Thirty times a year we need a carrier for the electronics in a dry tube of 204 mm bore. Its underside lies 15 mm below the tube's axis; going forward from a converter's face, six driver boards stand on top at 70, 165 and 260 mm, 42 each side, their holes 76 x 58 apart, and a power board hangs below at 255, with holes 112 square, all on pressed 4.2 mm standoffs. Two brake resistors sit below at 65 mm, 46 each side, on two M3 screws each, 39.7 x 21.4 mm apart diagonally; M5 screws at the converter's face and M4 screws into the carrier at a bulkhead 325 mm forward both lie 32 mm each side, 18 and 38 mm below the underside, the converter's 12 mm terminals pass 16 each side and 28 below, and a grommet for a 12 mm hole takes cables at 182.

Everything hangs on one flat level and two upright end faces, so a single sheet with a tongue bent down at each end does it. 5052-H32 bends without cracking at the 4 mm inside radius, and it spreads the resistors' heat.

The tray is 168 mm wide. At its height the tube is 202 mm across, so about 17 mm stays free on each side for leads that go round the edge from the power board to the drivers.

The tongues are 90 mm wide and reach 50 mm down, past the lower screws. The sheet is 4 mm thick, which gives an M4 thread more than five turns without nuts or inserts; threads are tapped after bending. The holes for the terminals are 16 mm, 2 mm clear all round, since those are live.

Laser cutting places all 28 standoff holes in one setting. A pressed M3 standoff needs about 6 mm from its centre to the sheet's edge, or the edge bulges and the grip suffers. A front edge straight across, 2 mm behind the bend, would leave the power board's two forward ones only 4 mm. So the edge comes 2 mm further forward on each side, to 6 mm from those holes, and starts 2 mm clear of the tongue so that the bend stays free.

The part in CadQuery (millimetres):

```python
"""Chassis. x points aft, with the converter's face at x = 160 and the bulkhead at x = -165; the underside is z = 0, and both ends are bent down."""

import cadquery as cq

CLEAR = {3: 3.4, 4: 4.5, 5: 5.5, 6: 6.6, 8: 9, 10: 11, 12: 13.5}
SIDES = (-1, 1)
HULL_Z = 135
HULL_X = -212
HULL_L = 426
HULL_END = HULL_X + HULL_L
CAP_FLANGE, CAP_T = 12, 20  # thickness
CAP_FACE = HULL_END + CAP_FLANGE
CAP_INSIDE = CAP_FACE - CAP_T
CHASSIS_T, CHASSIS_Z, CHASSIS_W, CHASSIS_X, CHASSIS_END, CHASSIS_BEND_R = 4, 120, 168, -165, 20, 4
TONGUE_W = 90
BEND_RELIEF = 2  # width of the slot on each side of the front tongue, and how far it runs past the bend
FLANGE_H = 50
FLANGE_SCREW_Y = 32
FLANGE_SCREWS_DOWN = (18, 38)
CHASSIS_HOLE_X, CHASSIS_HOLE_D = -22, 12  # cable way
BOARD_IN = 4
STANDOFF_D = 4.2
STANDOFF_EDGE = 6  # from a pressed standoff's centre to the sheet's edge
DRIVER_L, DRIVER_W, DRIVERS_X, DRIVER_Y = 84, 66, (-100, -5, 90), 42
POWER_L = 120
POWER_W = 120
POWER_X = -95
RESISTOR_X = 95
RESISTOR_Y = 46
RESISTOR_PITCH = (39.7, 21.4)
CONVERTER_T = 46
TERMINAL_Y = 16
TERMINAL_DOWN = 43
TERMINAL_HOLE = 16
CHASSIS_AFT = CAP_INSIDE - CONVERTER_T


def four(x, y):
    return [(a * x, b * y) for a in SIDES for b in SIDES]


TERMINALS = [(side * TERMINAL_Y, -TERMINAL_DOWN) for side in SIDES]
RESISTOR_HOLES = four(RESISTOR_PITCH[0] / 2, RESISTOR_PITCH[1] / 2)[::3]
RESISTOR_SCREWS = [(RESISTOR_X + x, side * RESISTOR_Y - y) for side in SIDES for x, y in RESISTOR_HOLES]
FLANGE_SCREWS = [(side * FLANGE_SCREW_Y, CHASSIS_Z - HULL_Z - down) for side in SIDES for down in FLANGE_SCREWS_DOWN]
DRIVERS = [(x, side * DRIVER_Y) for side in SIDES for x in DRIVERS_X]
DRIVER_HOLES = four(DRIVER_L / 2 - BOARD_IN, DRIVER_W / 2 - BOARD_IN)
DRIVER_POSTS = [(x + dx, y + dy) for x, y in DRIVERS for dx, dy in DRIVER_HOLES]
POWER_HOLES = four(POWER_L / 2 - BOARD_IN, POWER_W / 2 - BOARD_IN)
POWER_POSTS = [(POWER_X + x, y) for x, y in POWER_HOLES]


def chassis_tray():
    """Its front edge is set by the power board's forward standoffs, and keeps clear of the tongue."""
    front, back = POWER_X - POWER_L / 2 + BOARD_IN - STANDOFF_EDGE, CHASSIS_AFT - CHASSIS_END
    relief = (
        cq.Workplane("XY")
        .center(front + BEND_RELIEF / 2, 0)
        .rect(BEND_RELIEF, TONGUE_W + 2 * BEND_RELIEF)
        .extrude(CHASSIS_T)
    )
    return (
        cq.Workplane("XY")
        .center((front + back) / 2, 0)
        .rect(back - front, CHASSIS_W)
        .extrude(CHASSIS_T)
        .edges("|Z")
        .fillet(6)
        .cut(relief)
    )


aft, fore, t, r = CHASSIS_AFT, CHASSIS_X, CHASSIS_T, CHASSIS_BEND_R
spine = (
    cq.Workplane("XZ")
    .polyline([
        (fore, -FLANGE_H), (fore, t), (aft, t), (aft, -FLANGE_H),
        (aft - t, -FLANGE_H), (aft - t, 0), (fore + t, 0), (fore + t, -FLANGE_H),
    ])
    .close()
    .extrude(TONGUE_W / 2, both=True)
    .edges("|Y").edges(">>Z[-2]").fillet(r)
    .edges("|Y").edges(">Z").fillet(r + t)
)
chassis = spine.union(chassis_tray())

for points, d in (
    (DRIVER_POSTS + POWER_POSTS, STANDOFF_D),
    ([(CHASSIS_HOLE_X, 0)], CHASSIS_HOLE_D),
    (RESISTOR_SCREWS, 3),
):
    chassis = chassis.cut(cq.Workplane("XY").pushPoints(points).circle(d / 2).extrude(t))

for x, points, d in (
    (aft, FLANGE_SCREWS, CLEAR[5]),
    (aft, TERMINALS, TERMINAL_HOLE),
    (fore + t, FLANGE_SCREWS, 4),
):
    chassis = chassis.cut(
        cq.Workplane("YZ", origin=(x, 0, HULL_Z - CHASSIS_Z)).pushPoints(points).circle(d / 2).extrude(-(t + 1))
    )

result = chassis
```
